Two status lamps show at the front of a fan module, and need a piece that holds them there and frames them. Datum: a point on the module's front face, x to the right, z up, in mm.
- The lamps are 3 mm LEDs, 5.2 long, at x ±3.8, z -1.8. Each has a flange 3.8 across and 1 thick, with one flat that marks the cathode.
- The face is steel, 0.76 thick. A slot 12.4 x 2.4 behind the lamps passes their legs, and its edges can bear the flanges.
- The face also has two 2.2 holes at x ±4, z 3.2.
- Room on the face: 7.8 left, 9.4 right, 7 up and 6.5 down, where its lower bend begins.
- The lamps must not turn or be pushed in by a finger.
- Warm air passes; plastic must be V-0.
- 40,000 are made a year.

The steel face already stops the lamps from behind, so the bezel only has to trap their flanges against it. It is a plate of 15 x 13 x 1.2 in black PC-ABS V0, injection moulded.

Each lamp has a pocket 1.2 deep in the plate's back, which takes the 1 mm flange with 0.2 to spare. The pocket copies the flange's flat with 0.1 of play, so a lamp goes in only one way round and can't turn.

In front of each pocket a conical collar, 1.2 high, has a 3.2 hole for the lens. It gives the flange a shoulder to stop against, and the lens stands out beyond it, so it is seen from the side too.

Two 2 mm pegs go through the holes in the face and are heat-staked behind it. They point the same way as the pockets, so the mould needs no slides.

CAD program (CadQuery, mm):

```python
"""Lamp bezel. Its back, z = 0, lies on the module's front face; x points right, y up and z out of the face."""

import math

import cadquery as cq

T = 0.76  # the steel face
PEG_D = 2
STAKE_D = 3.4
STAKE_H = 0.8
BEZEL_W = 15
BEZEL_H = 13
BEZEL_T = 1.2
LAMPS = [(-3.8, -1.8), (3.8, -1.8)]
BEZEL_PEGS = [(-4, 3.2), (4, 3.2)]
LAMP_D = 3
LAMP_FLANGE = 3.8


def stakes(places, sheet, staked):
    """Pegs that go down through a sheet under z = 0: as moulded, or with their heads formed."""
    length = sheet if staked else sheet + STAKE_H * (STAKE_D / PEG_D) ** 2
    pegs = cq.Workplane("XY").pushPoints(places).circle(PEG_D / 2).extrude(-length)
    if staked:
        heads = (
            cq.Workplane("XY", origin=(0, 0, -sheet))
            .pushPoints(places)
            .circle(STAKE_D / 2)
            .extrude(-STAKE_H)
        )
        pegs = pegs.union(heads)
    return pegs


def lamp_flange(height, play=0):
    """With its flat on the cathode's side."""
    r = LAMP_FLANGE / 2 + play
    x = LAMP_D / 2 + play
    y = math.sqrt(r**2 - x**2)
    return (
        cq.Workplane("XY")
        .moveTo(x, y)
        .threePointArc((-r, 0), (x, -y))
        .close()
        .extrude(height)
    )


staked = True

bezel = (
    cq.Workplane("XY")
    .box(BEZEL_W, BEZEL_H, BEZEL_T, centered=(True, True, False))
    .edges("|Z")
    .fillet(1)
)
for x, y in LAMPS:
    cone = cq.Solid.makeCone(2.9, 2.3, 1.2, pnt=cq.Vector(x, y, BEZEL_T))
    bezel = bezel.union(cq.Workplane(obj=cone))

# pockets key the lamps' flanges and trap them on the face
for x, y in LAMPS:
    bezel = bezel.cut(lamp_flange(BEZEL_T, 0.1).translate((x, y, 0)))

bores = (
    cq.Workplane("XY", origin=(0, 0, BEZEL_T))
    .pushPoints(LAMPS)
    .circle(LAMP_D / 2 + 0.1)
    .extrude(2)
)
bezel = bezel.cut(bores).union(stakes(BEZEL_PEGS, T, staked))

result = bezel
```
